Eighteen a year of the finger knob that turns a fine slide's lead screw. One turn moves the slide 0.45 mm, and users want to set 0.05 mm by feel.

Datum is the end face of the slide's barrel, 7 mm across, with a 3 mm bore chamfered to 3.6 mm. The screw's round journal ends flush with this face. Beyond it come a 2.06 mm square, 2.6 mm long, and then an M2 stud that ends at 6.3 mm, with full thread from 3.4 mm. A slotted round nut, 4.5 mm across and 2 mm high, is driven from the front.

A spring pulls the screw inward with 10 to 21 N, so the knob runs against the barrel's face as it turns. Thin electrode leads hang nearby and must not catch on stud or nut.

For 0.05 mm the user turns 40°. On a 9.5 mm knob that is 3.3 mm at the rim, which fingers can judge. The rim is knurled.

The spring's pull goes through the knob to the barrel. A boss 5 mm across and 0.3 mm high takes it, so the knurled part stays clear. At 21 N and a friction of 0.15 the drag is about 21 × 0.15 × 2.15 = 6.8 N mm. Brass C360 runs well there and machines fast; it is nickel-plated.

A broached 2.1 mm square carries the torque, so there is no set screw to slip. The web is 3.8 mm thick, longer than the screw's square. The nut therefore always clamps the knob against the journal's shoulder, on full thread.

A recess 6.5 mm wide takes the nut. The whole knob is 6.5 mm long, so the stud ends 0.2 mm below its face and no lead can hook on it.

The model, in build123d:

```python
"""Slide knob."""

from build123d import *

BASED = Align.CENTER, Align.CENTER, Align.MIN
KNURL_EDGE = 0.4
SQUARE = 2.1
KNOB_PILOT_D = 2.15
KNOB_D, KNOB_LONG, KNOB_WEB, KNOB_RECESS_D, KNOB_BOSS_D, KNOB_BOSS = 9.5, 6.5, 3.8, 6.5, 5, 0.3


def outline(points, radius=0, both_sides=False):
    """A polygon with rounded corners; with both_sides, the points are its right half."""
    points = [*points, *((-x, y) for x, y in reversed(points))] if both_sides else list(points)
    turning = sum(a[0] * b[1] - a[1] * b[0] for a, b in zip(points, points[1:] + points[:1]))
    with BuildSketch() as shape:
        Polygon(*(points if turning > 0 else points[::-1]), align=None)
        if radius:
            fillet(shape.vertices(), radius)
    return shape.sketch


def turned(profile):
    """Revolves (radius, z) points about z."""
    revolve(Plane.XZ * outline(profile), Axis.Z)


rim, pilot = KNOB_D / 2, KNOB_PILOT_D / 2
with BuildPart() as knob:
    turned([(pilot, 0), (KNOB_BOSS_D / 2, 0), (KNOB_BOSS_D / 2, KNOB_BOSS), (rim - KNURL_EDGE, KNOB_BOSS), (rim, KNOB_BOSS + KNURL_EDGE),
            (rim, KNOB_LONG - KNURL_EDGE), (rim - KNURL_EDGE, KNOB_LONG), (KNOB_RECESS_D / 2, KNOB_LONG), (KNOB_RECESS_D / 2, KNOB_WEB), (pilot, KNOB_WEB)])
    Box(SQUARE, SQUARE, KNOB_WEB, align=BASED, mode=Mode.SUBTRACT)

result = knob.part
```
